This shaft carries the rotor of a servo motor and drives a coupling with up to 14.4 N m, 980 N radial at the middle of the key and 392 N axial, at 2,000 rpm. From the motor's flange face, rearward positive, it has a 22 h6 end from -57 with a 6 × 6 × 40 key centred at -29.5 and an M6 end thread, a 25 mm lip seal from -5 to 2, a 25 mm bearing from 4 to 19 that must hold it both ways, and a 20 mm bearing from 91 to 105 that floats. The rotor, pressed on from the rear, fills 25 to 77 with a 28 mm bore and a 4.9 mm wide tongue reaching in to 13.1 mm from the axis, and an encoder hub with a 9 mm bore is locked by two set screws between 117.5 and 124.5, one in line with the tongue and one 120° round from it, and is open to 137; 10,000 a year.

All diameters fall away from one 32 mm collar between 19 and 25, so the shaft is turned from C45 bar in two set-ups, and its journals are then ground. The centres in its ends are 60° cones like the grinder's own, 9 mm wide at the thread and 4 mm wide on the stub; in 90° cones the grinder's centres would touch only the thread's edge at the front and the bottom of the cone at the rear. The rear centre's tip reaches 3.5 mm into the stub, so a 2 mm pilot hole, 4 mm deep before its drill point, keeps it clear. The collar stops the front bearing on one side and the rotor on the other. A retaining ring in a 23.9 mm groove ahead of the bearing holds the shaft the other way.

The radial load acts 41 mm ahead of the front bearing's centre: 980 × 41 / 1,534 mm³ = 26 MPa in bending. Peak torque adds 7 MPa of shear in the 22 mm end. Both are low for this steel, even with the notches of ring groove and keyway.

The rotor's seat is 28.06 mm, for a press fit. Behind it the shaft drops to 26 mm, so the rotor slides freely up to its seat, and the step from 26 to 20 mm at 91 is the rear bearing's shoulder. A 5 mm groove with its floor 12.8 mm from the axis clears the tongue by 0.3 mm. In line with it, a flat 0.5 mm deep on the 9 mm stub takes the first of the encoder's set screws, while the other bears on the round, so the encoder starts near its phase.

The model, in CadQuery:

```python
"""Shaft."""

import cadquery as cq

LEAD_IN = 0.5
SHAFT_D, SHAFT_OUT, SHAFT_SHOULDER = 22, 57, -7  # 22 h6
KEYWAY_W, KEYWAY_DEPTH, KEYWAY_L, KEYWAY_AT = 6, 3.5, 40, -29.5  # for a DIN 6885 A 6 x 6 x 40 key, which is fitted with the coupling
SHAFT_TAP, SHAFT_TAP_DEPTH, SHAFT_CENTRE = 6, 18, 9  # thread
FRONT_BEARING, FRONT_BEARING_AT = (25, 52, 15), 4  # 6205
REAR_BEARING, REAR_BEARING_AT = (20, 47, 14), 91  # 6204
BEARING_GRIP = 0.01
CORE_GRIP = 0.06
SHAFT_RING_GROOVE, SHAFT_RING_T = 23.9, 1.2  # DIN 471 for 25
COLLAR_D, CORE_SEAT_D, NECK_D, STUB_D, STUB_FROM, SHAFT_END = 32, 28, 26, 9, 108, 134
INDEX_W = 5
INDEX_FLOOR = 12.8
STUB_FLAT = 4
SHEET, SHEETS, STACK_FROM = 0.5, 88, 29  # lamination stacks
STACK = SHEET * SHEETS
STACK_TO = STACK_FROM + STACK
BALANCE_T = 4
ENCODER_HUB_Z = (117.5, 124.5)
PITCH = {3: 0.5, 4: 0.7, 5: 0.8, 6: 1}


def mid(span):
    return (span[0] + span[1]) / 2


def turn(profile):
    """Revolves (r, z) about Z."""
    return cq.Workplane("XZ").polyline(profile).close().revolve(360, (0, 0, 0), (0, 1, 0))


def tube(outer, inner, z0, z1):
    return turn([(inner / 2, z0), (outer / 2, z0), (outer / 2, z1), (inner / 2, z1)])


def drill_depth(d, depth):
    return depth + 3 * PITCH[d]


def tapped(d, z, depth):
    """Blind thread, with the tap drill's hole and point beyond it."""
    core, deep = (d - PITCH[d]) / 2, drill_depth(d, depth)
    return turn([(0, z), (d / 2, z), (d / 2, z + depth), (core, z + depth), (core, z + deep), (0, z + deep + 0.6 * core)])


FRONT_BEARING_END = FRONT_BEARING_AT + FRONT_BEARING[2]
RING_PLAY = 0.1
FRONT_JOURNAL, REAR_JOURNAL, CORE_SEAT = FRONT_BEARING[0] + BEARING_GRIP, REAR_BEARING[0] + BEARING_GRIP, CORE_SEAT_D + CORE_GRIP
SHAFT_FRONT = [(SHAFT_D / 2 - 1, -SHAFT_OUT), (SHAFT_D / 2, 1 - SHAFT_OUT), (SHAFT_D / 2, SHAFT_SHOULDER), (FRONT_JOURNAL / 2 - 0.6, SHAFT_SHOULDER), (FRONT_JOURNAL / 2, SHAFT_SHOULDER + 1.5),
               (FRONT_JOURNAL / 2, FRONT_BEARING_END), (COLLAR_D / 2, FRONT_BEARING_END)]
SHAFT_REAR = [(STUB_D / 2 - LEAD_IN, SHAFT_END), (STUB_D / 2, SHAFT_END - LEAD_IN), (STUB_D / 2, STUB_FROM), (REAR_JOURNAL / 2 - LEAD_IN, STUB_FROM), (REAR_JOURNAL / 2, STUB_FROM - 1),
              (REAR_JOURNAL / 2, REAR_BEARING_AT), (NECK_D / 2, REAR_BEARING_AT), (NECK_D / 2, STACK_TO + BALANCE_T + 3), (CORE_SEAT / 2, STACK_TO + BALANCE_T + 1),
              (CORE_SEAT / 2, STACK_FROM - BALANCE_T), (COLLAR_D / 2, STACK_FROM - BALANCE_T)]
SHAFT_GROOVE = (FRONT_BEARING_AT - SHAFT_RING_T - RING_PLAY, FRONT_BEARING_AT)
STUB_CENTRE, STUB_PILOT, STUB_PILOT_DEPTH = 4, 2, 4  # the pilot hole clears the tip of the grinder's centre
CENTRE_RISE = 3**0.5  # depth over radius of a 60 degree cone
INDEX_CUTS = [(INDEX_FLOOR, (STACK_FROM, STACK_TO + BALANCE_T + 3)), (STUB_FLAT, (ENCODER_HUB_Z[0], SHAFT_END + INDEX_W))]

keyway = (
    cq.Workplane("XZ", origin=(0, SHAFT_D / 2 - KEYWAY_DEPTH, KEYWAY_AT))
    .slot2D(KEYWAY_L, KEYWAY_W, 90)
    .extrude(-KEYWAY_DEPTH)
)

result = (
    turn([(0, -SHAFT_OUT), *SHAFT_FRONT, *SHAFT_REAR[::-1], (0, SHAFT_END)])
    .cut(tube(COLLAR_D, SHAFT_RING_GROOVE, *SHAFT_GROOVE))
    .cut(keyway)
    .cut(tapped(SHAFT_TAP, -SHAFT_OUT, SHAFT_TAP_DEPTH))
    .cut(turn([(0, -SHAFT_OUT), (SHAFT_CENTRE / 2, -SHAFT_OUT), (0, CENTRE_RISE * SHAFT_CENTRE / 2 - SHAFT_OUT)]))
)
for floor, span in INDEX_CUTS:
    result = result.cut(
        cq.Workplane("XZ", origin=(0, floor, mid(span)))
        .slot2D(span[1] - span[0] + INDEX_W, INDEX_W, 90)
        .extrude(-KEYWAY_DEPTH)
    )
result = result.cut(
    turn([(0, SHAFT_END), (STUB_CENTRE / 2, SHAFT_END), (STUB_PILOT / 2, SHAFT_END - CENTRE_RISE * (STUB_CENTRE - STUB_PILOT) / 2),
          (STUB_PILOT / 2, SHAFT_END - STUB_PILOT_DEPTH), (0, SHAFT_END - STUB_PILOT_DEPTH - 0.3 * STUB_PILOT)])
)
```
